Air must get from a grille into a radial fan without leaking back round the impeller. Design the piece that leads it there; 500 a year.

Datum is the inner face of the cooler's sheet-metal cover, on the fan's axis. The grille in the cover is 128 mm across. The impeller's eye is 131 mm in diameter, and its front edge lies 16.8 mm behind the datum. It turns at 3900 rpm and must never touch, although the cover comes off for service and goes back with up to 0.5 mm of sideways play. The flow is 450 m³/h of cabinet air, at times damp. The nearest wall is 111 mm from the axis. The piece stays on the cover when that is removed.

A bell mouth turns the air smoothly into the eye, and a short overlap limits the leak. I spin it from 1 mm DC01, a soft steel that takes the shape well. Spinning needs only a simple former, which suits 500 a year.

The flange is 175 mm across and is spot welded to the cover. A 13 mm radius on the air side leads into a throat of 125 mm. The ring is 19 mm long, so it enters the impeller by 2.2 mm.

Its outside measures 127 mm in the 131 mm eye. That leaves 2 mm all round, well over the cover's 0.5 mm of play.

The rim inside the impeller is turned inward on a 2 mm radius. This keeps the thin edge round, where the gap matters most, and doesn't take up any of that gap. It narrows the opening to 121 mm, where the air moves at about 11 m/s.

It is coated with the cover, after welding.

The part in build123d (millimetres):

```python
"""Inner inlet ring."""

import math
from build123d import *

INNER_T = 1
INNER_FAN = (190, 69, 125)
INNER_RING_L = 19
RING_FLANGE = 25
RING_R = 12
RING_RIM = 2


def bent_line(points, radii):
    """A line through the points, each corner bent to its radius."""
    points = [Vector(p) for p in points]
    with BuildLine() as line:
        start = points[0]
        for a, b, c, r in zip(points, points[1:], points[2:], radii):
            into, out = (b - a).normalized(), (c - b).normalized()
            half = math.radians(into.get_angle(out)) / 2
            first, last = b - into * r * math.tan(half), b + out * r * math.tan(half)
            if (first - start).length > 1e-6:
                Line(start, first)
            ThreePointArc(first, b + (out - into).normalized() * r * (1 / math.cos(half) - 1), last)
            start = last
        Line(start, points[-1])
    return line.wire()


def folded(points, t, r=None):
    """Section of folded sheet: the points run along one face, with the metal on their left."""
    points = [Vector(p) for p in points]
    ways = [(b - a).normalized() for a, b in zip(points, points[1:])]
    lefts = [Vector(-w.Y, w.X) for w in ways]
    other = [p + (a + b) * (t / (1 + a.dot(b))) for p, a, b in zip(points, lefts[:1] + lefts, lefts + lefts[-1:])]
    outside = [a.cross(b).Z > 0 for a, b in zip(ways, ways[1:])]
    with BuildSketch() as section:
        with BuildLine():
            add(bent_line(points, [(r or t) + t * o for o in outside]))
            add(bent_line(other, [(r or t) + t * (not o) for o in outside]))
            Line(points[0], other[0])
            Line(points[-1], other[-1])
        make_face()
    return section.sketch


throat = INNER_FAN[2]
length = INNER_RING_L

r = throat / 2
with BuildPart() as ring:
    revolve(Plane.XZ * folded([(r, length - INNER_T - RING_RIM), (r, 0), (r + RING_FLANGE, 0)], INNER_T, RING_R), Axis.Z)
    with BuildSketch(Plane.XZ):
        with Locations((r - RING_RIM, length - INNER_T - RING_RIM)):
            Circle(RING_RIM + INNER_T)
            Circle(RING_RIM, mode=Mode.SUBTRACT)
            Rectangle(length, length, align=(Align.MIN, Align.MIN), mode=Mode.INTERSECT)
    revolve(axis=Axis.Z)

result = ring.part
```
